A rewireable 16 A mains plug needs a lid over its wiring space, removable with a cross-head screwdriver, gripped by hand to unplug it, and with a flat place for marking. With y measured from the plug's mouth and z from the joint, it continues a tray 32.8 mm wide outside and 28.8 mm inside from the shroud's end at y=24 to y=70.5, and fits over the tray's lip, 0.85 mm thick and 2 mm high, which stands along the inside of the wall. Inside, barriers and the raised cord clamp reach z=10.2, and a 6 mm boss at y=46 ends at z=9 to take a 2.9 x 19 screw with a 5.5 x 2.4 mm head, tightened to 0.5 N·m. At the rear it closes on the upper half of a soft 14.5 mm guard neck, 2.2 mm long. Insulation must be V-0 at 70 °C; we need 200,000 yearly.

A plain 2 mm shell does most of the job. Its roof is at z=10.4 inside, 0.2 mm above the barriers and the raised clamp, and only the short screw seat comes lower, so cores are not trapped. PA6-GF30 V0 meets the heat and flame demands, and with 1° of draft and no undercut it comes from a two-plate mould.

The rim is rebated 1 mm deep and 2.2 mm high. That leaves 0.15 mm beside the lip, 0.2 mm above it and a 1 mm outer skin.

The screw's seat is 2 mm thick and rests on the boss, so tightening does not bend the roof. That puts the seat at z=11, only 1.4 mm below the outside, and a 2.4 mm head would stand proud. A 9.6 mm collar, 2.1 mm high, deepens the well to 3.5 mm and buries it.

The rear opening is 14.2 mm across and squeezes the neck by 0.3 mm. A panel 21 x 9 mm, 0.3 mm deep, takes the marking.

The model, in FreeCAD:

```python
"""Cover."""

from math import radians, tan

import FreeCAD as App
import Part
from FreeCAD import Vector

RECESS_DEPTH = 22
SHROUD_W = 33.8
SHROUD_H = 25.8
SHROUD_L = 24
BODY_W, BODY_H, LENGTH, CORNER_R, REAR_R = 32.8, 24.8, 70.5, 4, 2
COLLAR_Y, COLLAR_D, COLLAR_H, COLLAR_R, WELL_D, WELL_DEPTH = 46, 9.6, 2.1, 0.5, 7, 3.5
PANEL_Y, PANEL_W, PANEL_L, PANEL_R, PANEL_DEPTH = 33, 21, 9, 0.5, 0.3
WALL = 2
ROOT_R = 0.5
PLAY = 0.2
DRAFT = 1
LIP_T, LIP_H, LIP_START, LIP_GAP, LIP_PLAY = 0.85, 2, 27, 18.5, 0.15  # stepped rim
CLEAR_D = 3.4
OPENING_D = 14.2
SLOPE = tan(radians(DRAFT))
ROOM_W, ROOM_H, ROOM_END = BODY_W - 2 * WALL, BODY_H / 2 - WALL, LENGTH - WALL
WELL_Z = BODY_H / 2 + COLLAR_H - WELL_DEPTH
BOSS_TOP = WELL_Z - WALL
TOL = 0.01


def half(width, front, back, height, corner_r, rear_r=0, below=0):
    """A drafted block on the joint plane with its long edges rounded; it may run on below that plane."""
    grow = below * SLOPE
    shrink = height * SLOPE
    # A wedge narrows along Y, so it is stood up to narrow along Z
    block = Part.makeWedge(
        -width / 2 - grow, -below, -back - grow,
        -back + shrink, -width / 2 + shrink,
        width / 2 + grow, height, -front + grow,
        -front - shrink, width / 2 - shrink,
    ).rotated(Vector(0, 0, 0), Vector(1, 0, 0), 90)
    long_edges = [
        e for e in block.Edges
        if e.BoundBox.ZMin > height - TOL and e.BoundBox.XLength < TOL
    ]
    block = block.makeFillet(corner_r, long_edges)
    if rear_r:
        rear_edges = [
            e for e in block.Edges
            if e.BoundBox.ZMin > height - TOL
            and e.BoundBox.YLength < TOL
            and e.CenterOfMass.y > (front + back) / 2
        ]
        block = block.makeFillet(rear_r, rear_edges)
    return block


def shroud():
    return half(SHROUD_W, -WALL, SHROUD_L, SHROUD_H / 2, CORNER_R)


def body():
    return half(BODY_W, RECESS_DEPTH, LENGTH, BODY_H / 2, CORNER_R, REAR_R)


def room(front):
    return half(ROOM_W, front, ROOM_END, ROOM_H, CORNER_R - WALL, ROOT_R, below=ROOM_H)


def upright_edges(shape):
    return [e for e in shape.Edges if e.BoundBox.XLength < TOL and e.BoundBox.YLength < TOL]


def lip(height, play=0):
    """The stepped rim, with a gap for the guard."""
    reach = LIP_T + play
    front, back = LIP_START - play, ROOM_END + reach
    width = ROOM_W + 2 * reach
    gap_w = LIP_GAP - 2 * play
    gap = Part.makeBox(gap_w, 2 * WALL, height, Vector(-gap_w / 2, ROOM_END - WALL, 0))
    rim = Part.makeBox(width, back - front, height, Vector(-width / 2, front, 0))
    rear_edges = [e for e in upright_edges(rim) if e.CenterOfMass.y > back - TOL]
    return rim.makeFillet(reach, rear_edges).cut(gap)


def drafted_disc(diameter, height, z, direction):
    """A round on the screw's axis that narrows away from z."""
    return Part.makeCone(
        diameter / 2, diameter / 2 - height * SLOPE, height,
        Vector(0, COLLAR_Y, z), Vector(0, 0, direction),
    )


def sinkings():
    """The cover screw's well and the shallow marking panel."""
    well = drafted_disc(WELL_D, WELL_DEPTH, WELL_Z + WELL_DEPTH, -1)
    panel = Part.makeBox(
        PANEL_W, PANEL_L, PANEL_DEPTH,
        Vector(-PANEL_W / 2, PANEL_Y - PANEL_L / 2, BODY_H / 2 - PANEL_DEPTH),
    )
    panel = panel.makeFillet(PANEL_R, upright_edges(panel))
    return well, panel


cover = body().cut(shroud()).cut(room(RECESS_DEPTH))

# Rebate for the base's lip, and half of the guard's opening
cover = cover.cut(lip(LIP_H + PLAY, LIP_PLAY))
opening = Part.makeCylinder(
    OPENING_D / 2, 2 * WALL, Vector(0, ROOM_END - WALL / 2, 0), Vector(0, 1, 0)
)
cover = cover.cut(opening)

# Collar
collar = drafted_disc(COLLAR_D, COLLAR_H, BODY_H / 2, 1)
cover = cover.fuse(collar)

# The floor of the well lies on the base's boss
floor = drafted_disc(COLLAR_D, ROOM_H - BOSS_TOP, ROOM_H, -1)
cover = cover.fuse(floor).removeSplitter()
root = Vector(0, COLLAR_Y, ROOM_H)
root_edge = min(cover.Edges, key=lambda e: e.CenterOfMass.distanceToPoint(root))
cover = cover.makeFillet(ROOT_R, [root_edge])

well, panel = sinkings()
screw_hole = Part.makeCylinder(CLEAR_D / 2, WALL, Vector(0, COLLAR_Y, BOSS_TOP))
cover = cover.cut(well).cut(panel).cut(screw_hole).removeSplitter()
top_edges = [e for e in cover.Edges if e.CenterOfMass.z > BODY_H / 2 + COLLAR_H - TOL]
cover = cover.makeFillet(COLLAR_R, top_edges)

result = cover
Part.show(result)
```
